- Carries a keyboard (444 x 138 mm, 0.55 kg) above a mouse tray that slides out to either side.
- Datum: front edge and top face of the aluminium floor plate on which the part stands. The plate is 457 wide and 275 deep.
- Mouse tray: 186.6 deep, 10 thick, upper edges chamfered 1.5. It lies on the floor plate, centred 159 behind the front edge, and slides 200 each way.
- A wrist rest covers the first 48 mm of the floor plate.
- Load: hands and odd items, 50 N anywhere on top. The mouse tray must still slide.
- One for each console, 120 a year. Indoors, in view.

A hat section gives table and tunnel in one piece: a flat top, two walls and two lips for the welds. It is 2 mm 5052 sheet, cut, folded four times, welded to the floor plate and coated with it.

The tunnel is 188 wide and 10.9 high. That leaves the mouse tray 0.7 at each edge and 0.9 above. The inner bend radius of 2 suits its chamfered edges.

Thickness follows from the load. Take a strip 188 wide, simply supported over 188: 50 N in the middle bends 2 mm sheet by 0.8 mm, just inside the 0.9 gap. Sheet of 1.5 would bend 1.9 and pinch the mouse tray. At the side edges only half that width helps, and the welded walls must make up for it; this is to be tested.

The lips reach 49 to 269 behind the front edge, 1 mm behind the wrist rest. The full width of 457 leaves the keyboard 6.5 mm at each end.

The model, in CadQuery:

```python
"""Tray deck.

Origin midway across the floor plate, 317 behind its front edge and 58 above its top face; y runs to the rear, z up.
"""

import cadquery as cq

TRAY_W = 457
TRAY_T = 2
TRAY_Z = -60
DECK_LIP = 16
TUNNEL_YS = (-252, -64)
MOUSE_TRAY = (478, 10)
DECK_Z = TRAY_Z + 2 * TRAY_T + MOUSE_TRAY[1] + 0.9

(front, back), low, high = TUNNEL_YS, TRAY_Z + TRAY_T, DECK_Z - TRAY_T
inner, outer = TRAY_T, 2 * TRAY_T  # bend radii

# Section of the folded sheet, in (y, z)
deck = (
    cq.Workplane("YZ", origin=(-TRAY_W / 2, 0, 0))
    # Underside, front to back
    .moveTo(front - DECK_LIP, low)
    .lineTo(front - outer, low)
    .tangentArcPoint((outer, outer))
    .lineTo(front, high - inner)
    .tangentArcPoint((inner, inner))
    .lineTo(back - inner, high)
    .tangentArcPoint((inner, -inner))
    .lineTo(back, low + outer)
    .tangentArcPoint((outer, -outer))
    .lineTo(back + DECK_LIP, low)
    # Upper side, back to front
    .lineTo(back + DECK_LIP, low + TRAY_T)
    .lineTo(back + TRAY_T + inner, low + TRAY_T)
    .tangentArcPoint((-inner, inner))
    .lineTo(back + TRAY_T, DECK_Z - outer)
    .tangentArcPoint((-outer, outer))
    .lineTo(front - TRAY_T + outer, DECK_Z)
    .tangentArcPoint((-outer, -outer))
    .lineTo(front - TRAY_T, low + TRAY_T + inner)
    .tangentArcPoint((-inner, -inner))
    .lineTo(front - DECK_LIP, low + TRAY_T)
    .close()
    .extrude(TRAY_W)
)

result = deck
```
